One of 68 conductors in a cable plug, this piece links a spring in the switch's port to a pad on a small circuit board. It is held in a plastic tongue 1.5 mm thick, with 34 on each face at 0.8 mm pitch. Taking the switch panel as zero, the tongue starts 1 mm in front of it and the plastic ends 7.5 mm behind. The spring slides on from the front and stops at 1.8 mm; it must not catch on a metal edge. The board, up to 1.1 mm thick, is pushed in from the rear between the two rows, and the pieces are soldered to it. Expect 200 matings and small signal currents, and 6.8 million pieces a year.

The port supplies the spring, so this piece can be a plain flat blade. It is stamped from 0.2 mm phosphor bronze and plated reel to reel: nickel, a gold flash, and hard gold where the port's spring rubs.

The blade is 0.4 mm wide, which leaves 0.4 mm of plastic to the next one. Its front end steps down 0.3 mm at 35 degrees and lies buried in the tongue, so the port's spring meets plastic first and rides onto a flat face. The face begins 0.3 mm behind the panel, which gives 1.5 mm of wipe.

In the plastic the blade narrows to 0.25 mm over 1.2 mm, which keys it against push and pull. Behind the plastic it is 0.3 mm wide.

The two rows stand 1.1 mm apart inside and so take the thickest board. Each tail's end turns outward by 20 degrees to let the board in.

CAD program (OpenSCAD, mm):

```openscad
// Contact.

$fn = 96;

BACK_Y = 7.5;
ARM_Y = 12;
CONTACT_T = 0.2;
CONTACT_W = 0.4;
CONTACT_R = 0.4;
TAIL_W = 0.3;
TAIL_Y = 10.5;
ROW_GAP = 1.1; // takes the thickest board; solder fills the rest

// the toe steps down and lies buried in the tongue
TOE_Y = 0.3;
TOE_DROP = 0.3;
TOE_ANGLE = 35;
TOE_L = 0.3;

// the tail's end turns up to let the board in
FLARE_ANGLE = 20;
FLARE_L = 0.4;

// keys the contact into the plastic
WAIST_Y = 5.5;
WAIST_L = 1.2;
WAIST_W = 0.25;

BEND_R = CONTACT_R + CONTACT_T / 2; // of the contact's middle line
KNEE_Y = TOE_Y - BEND_R * tan(TOE_ANGLE / 2);
HEEL_Y = KNEE_Y - TOE_DROP / tan(TOE_ANGLE);
FOOT_Y = HEEL_Y - (TOE_Y - KNEE_Y); // from here forward the toe is flat

function arc(center, r, from, to) =
    let (steps = ceil($fn * abs(to - from) / 360))
    [for (i = [0:steps])
        let (a = from + (to - from) * i / steps)
        center + r * [cos(a), sin(a)]];

function reverse(points) = [for (i = [len(points) - 1:-1:0]) points[i]];

// The contact's middle line, moved up by t.
function outline(t) =
    let (
        z = (ROW_GAP + CONTACT_T) / 2,
        lead = BEND_R * tan(FLARE_ANGLE / 2),
        end = [TAIL_Y + lead, z] + (lead + FLARE_L) * [cos(FLARE_ANGLE), sin(FLARE_ANGLE)]
    )
    concat(
        [[FOOT_Y - TOE_L, z - TOE_DROP + t]],
        arc([FOOT_Y, z - TOE_DROP + BEND_R], BEND_R - t, -90, TOE_ANGLE - 90),
        arc([TOE_Y, z - BEND_R], BEND_R + t, 90 + TOE_ANGLE, 90),
        arc([TAIL_Y, z + BEND_R], BEND_R - t, -90, FLARE_ANGLE - 90),
        [end + t * [-sin(FLARE_ANGLE), cos(FLARE_ANGLE)]]
    );

// cuts both sides back to the given width from y0 to y1
module sides(width, y0, y1) {
    for (side = [-1, 1])
        translate([side * (width / 2 + CONTACT_W) / 2, (y0 + y1) / 2, ROW_GAP / 2])
            cube([CONTACT_W - width / 2, y1 - y0, ROW_GAP], center = true);
}

module contact() {
    difference() {
        // each bend has CONTACT_R inside and the sheet's thickness more outside
        rotate([90, 0, 90])
            linear_extrude(CONTACT_W, center = true)
                polygon(concat(outline(-CONTACT_T / 2), reverse(outline(CONTACT_T / 2))));

        sides(WAIST_W, WAIST_Y - WAIST_L / 2, WAIST_Y + WAIST_L / 2);
        sides(TAIL_W, BACK_Y, ARM_Y);
    }
}

contact();
```
